Loose 4 mm balls run in grooves along both sides of a gripper jaw, between the jaw and two fixed rails. Something has to shut the grooves at the jaw's outer end, and fitters must be able to remove it to take the balls out.

Datum: mid-height of the guide on the jaw's end face.
- End face: 12 mm wide, from 7.8 below to 10.7 above, with M2.5 threads on the centre line at 6.3 above and 2.7 below.
- Ball centres: 6.3 to each side, 4.8 above and below.
- The part travels inward with the jaw between the rails, whose faces are 6.6 to each side. Their grooves have a 2.1 radius about points 6.2 out and 4.9 above and below, and flare at 45 degrees to 4.4 wide at those faces. It must not touch them.
- At most 1 mm thick, apart from screw heads.
- The balls only nudge it. 3,000 a year.

A plate as wide as the jaw would leave more than half of each ball uncovered, since the balls' centres lie outside its sides. So the plate gets four lobes that reach 1.9 mm past the jaw, into the rails' grooves. Their tips are rounded to 1.2 mm and clear the groove walls by about 0.4 mm; their flanks clear the grooves' flared edges by about 0.3 mm.

The balls push only lightly, so 1 mm of 304 stainless is enough, and it uses just the room there is. The outline is flat and full of small curves, which suits laser cutting; tumbling then takes off the burr that could scratch a raceway. Two 2.7 mm holes pass the M2.5 screws, so the plate comes off with a screwdriver.

The model, in build123d:

```python
"""End cap. Flat in XY, about the middle of the guide; four lobes reach into the rails' raceways."""

import math
from build123d import *

BALL_D = 4
ROW_PITCH = 9.6
JAW_W = 12
RACE_R = 2.1
RACE_SHIFT = (RACE_R - BALL_D / 2) / math.sqrt(2)  # of a raceway's axis from the balls' centres, across and in height
RAIL_RACE_Z = ROW_PITCH / 2 + RACE_SHIFT
JAW_TOP = 10.7
JAW_BOTTOM = -7.8
SHEET_T = 1
CAP_SCREW_Z = (6.3, -2.7)
CAP_HOLE_D = 2.7
LOBE_H, LOBE_R, SHEET_R = 2.4, 1.2, 0.3     # the lobes clear the rails' raceways by 0.3

with BuildPart() as cap:
    with BuildSketch() as plate:
        with Locations((0, (JAW_TOP + JAW_BOTTOM) / 2)):
            RectangleRounded(JAW_W, JAW_TOP - JAW_BOTTOM, SHEET_R)
        with GridLocations(JAW_W, 2 * RAIL_RACE_Z, 2, 2):
            RegularPolygon(LOBE_H, 4)
        across = plate.vertices().group_by(Axis.X)
        fillet(across[0] + across[-1], LOBE_R)
        with Locations(*[(0, z) for z in CAP_SCREW_Z]):
            Circle(CAP_HOLE_D / 2, mode=Mode.SUBTRACT)
    extrude(amount=SHEET_T)

result = cap.part
```
